We need 50,000 a year of the conductor for one phase of a comb busbar. It links four breaker terminals at 54 mm and carries 115 A from end to end; the terminals help to cool it. It may weigh 45 g.

Datum in mm: y back from the middle of its channel, z up from the pin tips.

- Channel: z 32.95 to 45.2, guides 1.7 apart, end wall 84.3 from the middle of the four pins.
- Terminals: pins 5 wide, 1.5 thick, middle plane at y 9.2, straight up to z 11.5.
- Guides above each terminal: grooves 6.6 wide, y 7.15 to 8.85, z 14.7 to 17.5.
- On the way there: other phases' strips at y 4 and 8, lower edges at z 33.1, to be cleared by 7. Insulating walls at y 2 and 6 end at z 24.2. The floor is at z 21.7.

A fitter's push of 100 N may land on a single pin.

The pin fixes the thickness, so the whole conductor is stamped and bent from 1.5 mm half-hard ETP copper, with no joint in the current's path.

A 12 mm high spine fills the channel and gives 18 mm², or 6.4 A/mm². The comb weighs about 38 g; 30 mm² would add 18 g and break the limit. The top corners over the end teeth carry little current and are cut off at 45°.

Each tooth is 6.2 mm wide to suit the grooves, and narrows to the 5 mm pin at z 15 to 16. It steps back 8 mm through two right angles at z 23.2, which leaves 9.1 mm to the strips above. A 45° step would need 8 mm of height and hit the floor. A 1.2 mm crank then brings the pin to y 9.2.

The step lies 0.25 mm under the insulating walls. If one pin butts, they back it, which shortens the lever from 9.2 to 3.15 mm. All bends have a 1.2 mm inside radius.

CAD program (build123d, mm):

```python
"""Comb L1. Front channel: pins 1, 4, 7 and 10."""

from math import radians, tan
from build123d import *

PITCH = 18  # one module, DIN 43880
PHASES = 3
WAYS = 4
TOOTH_PITCH = PHASES * PITCH
PIN_W = 5
PIN_L = 13.5
PIN_FLAT = 11.5  # the straight length that the terminal clamps
CORNER_R = 0.8
COPPER = 1.5  # half-hard strip
CRANK = 1.2
CRANK_ANGLE = 40
GUIDE_PLAY = 0.1  # at the two guides that keep a comb upright
LENGTH = 210
DEPTH = 15
BODY_H = 20
STUB_H = 6.5
COLLAR_H = 7
STUB_Z = PIN_L + COLLAR_H
NOTCH_Z = STUB_Z + STUB_H
HEIGHT = NOTCH_Z + BODY_H
ROOF = 1.8
ROOF_Z = HEIGHT - ROOF
SPINE_H = 12
SPINE_PITCH = 4
SPINE_CHAMFER = 9.5
TOOTH_W = 6.2  # all that the guide grooves have room for
SHOULDER_Z = 15  # where the pin widens to the tooth
SHOULDER_H = 1
BEND_R = 1.2  # inside
SPINE_Y = {1: -SPINE_PITCH, 2: SPINE_PITCH, 3: 0}  # by phase, from the middle channel
STEPS = {1: (90, 23.2), 3: (45, 22.5)}  # angle and height at which teeth pass under other phases
SPINE_L = (WAYS - 1) * TOOTH_PITCH + TOOTH_W
SPINE_TOP = ROOF_Z - GUIDE_PLAY
SPINE_Z = SPINE_TOP - SPINE_H
ON_BASE = (Align.CENTER, Align.MIN)


def tooth_line(phase, top=SPINE_TOP, tip=0):
    """Corners (y, z) of a tooth's centre line, from the spine's top edge to the pin's tip."""
    step = SPINE_PITCH - SPINE_Y[phase]
    corners = [(0, top)]
    if step:
        angle, z = STEPS[phase]
        drop = step * tan(radians(90 - angle))
        corners += [(0, z + drop / 2), (step, z - drop / 2)]
    knee_z = PIN_FLAT + (BEND_R + COPPER / 2) * tan(radians(CRANK_ANGLE / 2))
    crank_h = CRANK / tan(radians(CRANK_ANGLE))
    return corners + [(step, knee_z + crank_h), (step + CRANK, knee_z), (step + CRANK, tip)]


def bent_strip(corners, width):
    """Copper of that width, bent along the corners."""
    with BuildPart() as strip:
        with BuildLine(Plane.YZ) as centre:
            FilletPolyline(corners, radius=BEND_R + COPPER / 2)
        with BuildSketch(Plane.XY.offset(corners[0][1])):
            Rectangle(width, COPPER)
        sweep(path=centre.wire())
    return strip.part


phase = 1

side = [(PIN_W / 2, 0), (PIN_W / 2, SHOULDER_Z), (TOOTH_W / 2, SHOULDER_Z + SHOULDER_H), (TOOTH_W / 2, SPINE_Z)]
with BuildPart() as bar:
    add(bent_strip(tooth_line(phase), LENGTH))
    with BuildSketch(Plane.XZ.offset(-DEPTH)) as outline:
        with Locations((0, SPINE_Z)):
            Rectangle(SPINE_L, SPINE_H, align=ON_BASE)
        chamfer(outline.vertices().group_by(Axis.Y)[-1], SPINE_CHAMFER)
        with GridLocations(TOOTH_PITCH, 0, WAYS, 1):
            Polygon(*side, *[(-x, z) for x, z in reversed(side)], align=None)
        fillet(outline.vertices(), CORNER_R)
    extrude(amount=2 * DEPTH, mode=Mode.INTERSECT)

result = bar.part
```
